- Cross plate of a 40 degree ramp on a quadcopter's roof. An action camera is strapped to it.
- It spans two upright sides, 22 mm apart and 1.6 mm thick. Each has a slot 8.1 mm long and 1.7 mm wide, directly opposite the other.
- From the slots' centre there are 8.7 mm up the slope to a round spacer bar, and 11 mm down it to the roof.
- The sides are drawn together by screws in that bar. Nothing else should be needed to hold this part, and it must not rattle.
- Strap: 12 mm wide, running up and down the slope round the camera.
- Load: 12 N at full throttle, plus crashes.
- Quantity: 2,000 a year.

To stay put without screws, the plate is made 22.08 mm wide for a 22 mm gap. The sides spring over it by 0.04 mm each and nip it. An 8 mm tab on each edge enters its slot and ends just inside the outer face. Round reliefs at the tabs' roots let the shoulders bear flat.

Routing commonly strays by 0.1 mm, which could use up the whole nip and let the plate rattle. So measure the spacer bars, and correct the cutter's offset until the plate is 0.05 to 0.15 mm wider across its shoulders than they are long.

It is routed from 1.6 mm FR4 to fit the slots, and is 17 mm long, which just clears the spacer bar.

Two slots, 13.5 x 2 mm, take the strap. They lie 8 mm apart and leave a 6 mm bar for it to wrap round.

Strength is no concern. With 12 N in the middle, the bending moment is 12 x 22/4 = 66 N mm. Beside and between the slots 13 mm of width remains in all, so the stress is about 12 MPa, against some 415 for the laminate.

CAD program (CadQuery, mm):

```python
"""Ramp plate. Seat of the action camera, nipped between the upright sides, with two slots for its strap."""

import cadquery as cq

THIN_T = 1.6  # this plate, and the two sides that its tabs enter
TAB_SHORT = 0.1  # a tab of the ramp is so much shorter than the plate that it enters
NIP = 0.04  # each shoulder stands so far into the plate that it bears on, which the screws spring over it
TAB_LEAD = 0.4  # lead-in at a tab's corners
RELIEF_R = 0.85
RAMP_W = 22
TIE_W = 2
RAMP_L = 17
RAMP_TAB = 8
RAMP_SLOT_PITCH, RAMP_SLOT_L = 8, 13.5

width = RAMP_W + 2 * NIP
tab_end = width / 2 + THIN_T - TAB_SHORT

# a quarter of the outline, mirrored to the whole plate
plate = (
    cq.Workplane("XY")
    .lineTo(0, tab_end)
    .lineTo(RAMP_TAB / 2 - TAB_LEAD, tab_end)
    .tangentArcPoint((TAB_LEAD, -TAB_LEAD))
    .lineTo(RAMP_TAB / 2, width / 2)
    .threePointArc(
        (RAMP_TAB / 2 + RELIEF_R, width / 2 - RELIEF_R),
        (RAMP_TAB / 2 + 2 * RELIEF_R, width / 2),
    )
    .lineTo(RAMP_L / 2 - TAB_LEAD, width / 2)
    .tangentArcPoint((TAB_LEAD, -TAB_LEAD))
    .lineTo(RAMP_L / 2, 0)
    .close()
    .extrude(THIN_T)
    .mirror("YZ", union=True)
    .mirror("XZ", union=True)
)

slots = (
    cq.Workplane("XY")
    .rarray(RAMP_SLOT_PITCH, 1, 2, 1)
    .slot2D(RAMP_SLOT_L, TIE_W, 90)
    .extrude(THIN_T)
)

result = plate.cut(slots)
```
